This pin joins a swinging eye to a fork, at the cylinders and fixed pivots of a scissor lift.

From the first lug's outer face, along the axis:
- lug, 12 mm thick, bored 35 mm;
- gap of 56.5 mm, which holds a 50 mm eye with dry composite bushes of 35 mm bore, about 48 mm of bearing length in all;
- second lug, 12 mm, bored 35 mm;
- a shim pack 35 x 45 mm, nominally 5 mm thick, with 0.5 mm of end play.

A 6 mm high block, 25 mm long, is fixed on the first lug's outer face, its flat side 18.8 mm from the axis. It is there to stop the pin turning.

Worst load 67 kN, at the cylinders' relief pressure; slow swinging, no grease. The pin must come out for service with hand tools. 320 a year.

The bushes run dry at 67,000 / (35 x 48) = 40 MPa, so they need a hard, smooth journal. I turn the pin from 42CrMo4, induction harden the journal and grind it to 34.92 mm, 0.08 mm under the bores.

Across the fork the pin bends: 33.5 kN at each lug, less the spread of load in the eye, gives about 0.73 kN m, or 175 MPa. Shear is 35 MPa. The tempered steel carries both easily.

A 45 mm head, 6 mm high, stops it at the first lug. One side of the head is milled flat at 18.5 mm from the axis, 0.3 mm clear of the block, so the pin stays still and wear goes into the bushes, not the lugs.

The far end has a groove for a standard 35 mm circlip, 86 mm from the head: 12 + 56.5 + 12 + 5 + 0.5. Pliers release it. Beyond the groove, 3.4 mm of pin backs it. It is blackened, which adds no thickness.

CAD program (CadQuery, mm):

```python
"""Pivot pin. For the fixed pivots and the cylinders' eyes."""

import cadquery as cq

ARM_T = 50
PIN_D, PIN_PLAY, PIN_HEAD, PIN_HEAD_H, PIN_TAIL = 35, 0.08, 45, 6, 5
PIN_FLAT = 18.5
PIN_CLIP = (PIN_D, 33, 1.5, 1.6, 3.9, 5.6, 5)
BUSH_LIP = 2
END_PLAY, FORK_PLAY = 0.5, 1.25
WASHER_T = 5  # a shim pack under every circlip takes up the plates' and welds' tolerance
EAR_T = 12
EAR_GAP = ARM_T + 2 * (BUSH_LIP + FORK_PLAY)
EAR_GRIP = 2 * EAR_T + EAR_GAP + END_PLAY + WASHER_T
EDGE = 1  # lead-in chamfer


def ring(outside, inside, length):
    return cq.Workplane("XY").circle(outside / 2).circle(inside / 2).extrude(length)


def clip_groove(clip):
    return ring(clip[0] + 2, clip[1], clip[3])


def headed_pin(grip, head, height):
    shank = cq.Workplane("XY").circle((PIN_D - PIN_PLAY) / 2).extrude(grip + PIN_TAIL)
    return (
        cq.Workplane("XY")
        .circle(head / 2)
        .extrude(-height)
        .faces("<Z")
        .edges()
        .chamfer(EDGE)
        .union(shank.faces(">Z").edges().chamfer(EDGE))
        .cut(clip_groove(PIN_CLIP).translate((0, 0, grip)))
    )


flat = cq.Workplane("YZ", origin=(-PIN_FLAT, 0, 0)).rect(2 * PIN_HEAD, 2 * PIN_HEAD).extrude(-PIN_HEAD)

result = headed_pin(EAR_GRIP, PIN_HEAD, PIN_HEAD_H).cut(flat)
```
